The base plate of a terminal crimping applicator stands on a flat press bed and carries the rest of the tool. We need 600 a year, for a dry workshop with some grease about.

Measure x to the right and y to the rear from the front left corner of the body's foot. The foot is 63 × 93 mm and must stand 7 mm above the bed. In its underside are M6 threads at (9, 14), (57, 14), (9, 81) and (56, 69), and 5 mm dowel holes at (9, 48) and (57, 38).

The anvils stand on the plate itself, in a channel through the foot. A jam puts 15 kN on an anvil foot of 31 × 4.5 mm.

Scrap slides out of the foot's left side at y 25.9 through a 6.5 mm hole sloping down 35 degrees. This breaks through the underside 1.8 mm inside the edge.

Edge clamps need 10 mm of plate beyond the foot: on the left, and on the right from y 75 to 90. They grip 8.5 mm above the bed on the left and 7 mm above it on the right.

The plate lies in the crimping force, so any error in its thickness goes straight into crimp height. It is a 7 mm slab of C45, milled from flat bar, ground on both faces and blackened. Under the anvil a jam gives 15,000/(31 × 4.5) = 108 MPa, and C45 yields above 300.

- **Underside:** the four screw holes are countersunk 13.6 mm wide, so that no head lifts the plate off the bed. The dowel holes are 4.98 mm and grip their pins.
- **Clamping:** the plate reaches 12 mm past the foot along the left, where the outer 11 mm is 8.5 mm thick. A lug at the right rear also reaches 12 mm out. The rest of the right side stands out only 3 mm, since no clamp works there.
- **Scrap:** an 8 mm wide notch is cut right through from the left edge. It ends 5 mm under the foot, past the place where the sloping hole breaks out, so slugs drop to the bed instead of piling up on the plate.

CAD program (OpenSCAD, mm):

```openscad
// Base plate, as it stands on the press bed at z = 0.
// The front left corner of the body's foot lies at x = -35, y = -8.

$fn = 96;

PRESS = 0.02;
PITCH = 22;
TAB = 0.4;
CLEAR_M6 = 6.6;
BASE_X = [-47, 31];
BASE_Y = [-12, 84];
BASE_T = 7;
LUG_X = 40;
LUG_Y = 65;
LUG_R = 5.5;
LEDGE_H = 1.5;
FOOT_X = -35;
BASE_SCREWS = [[-26, 6], [-26, 73], [22, 6], [21, 61]];
SINK_R = 6.8;
DOWELS = [[-26, 40], [22, 30]];
DOWEL_D = 5;
INS_Y = -2;
PUNCH_T = 2;
PUNCH_Y = INS_Y + PITCH - TAB - PUNCH_T;
SLUG_RELIEF = 1.5;
SLUG_Y = PUNCH_Y + (PUNCH_T - SLUG_RELIEF) / 2;
SLUG_NOTCH = [-30, 8];
CHAMFER = 1;
eps = 0.01;

module outline() {
    x0 = BASE_X[0];
    x1 = BASE_X[1];
    y0 = BASE_Y[0];
    y1 = BASE_Y[1];
    c = CHAMFER;
    polygon(concat(
        [[x0, y0 + c], [x0 + c, y0], [x1 - c, y0], [x1, y0 + c]],
        // rounded inner corner in front of the lug
        [for (a = [180:-3.75:90])
            [x1 + LUG_R + LUG_R * cos(a), LUG_Y - LUG_R + LUG_R * sin(a)]],
        [[LUG_X - c, LUG_Y], [LUG_X, LUG_Y + c],
         [LUG_X, y1 - c], [LUG_X - c, y1],
         [x0 + c, y1], [x0, y1 - c]]
    ));
}

module slug_notch() {
    r = SLUG_NOTCH[1] / 2;
    hull()
        for (x = [SLUG_NOTCH[0] - r, 2 * BASE_X[0] - SLUG_NOTCH[0] + r])
            translate([x, SLUG_Y]) circle(r);
}

// Clearance hole, countersunk at 90 degrees from below
module screw_hole() {
    r = CLEAR_M6 / 2;
    translate([0, 0, -eps]) {
        cylinder(r = r, h = BASE_T + 2 * eps);
        cylinder(r1 = SINK_R + eps, r2 = r, h = SINK_R - r + eps);
    }
}

difference() {
    linear_extrude(BASE_T + LEDGE_H) outline();

    // leaves the clamping ledge
    translate([FOOT_X - 1, BASE_Y[0] - eps, BASE_T])
        cube([LUG_X - FOOT_X + 1 + eps, BASE_Y[1] - BASE_Y[0] + 2 * eps, LEDGE_H + eps]);

    // the slugs drop clear of the base
    translate([0, 0, -eps])
        linear_extrude(BASE_T + LEDGE_H + 2 * eps) slug_notch();

    for (p = BASE_SCREWS)
        translate(p) screw_hole();

    for (p = DOWELS)
        translate([p[0], p[1], -eps])
            cylinder(d = DOWEL_D - PRESS, h = BASE_T + 2 * eps);
}
```
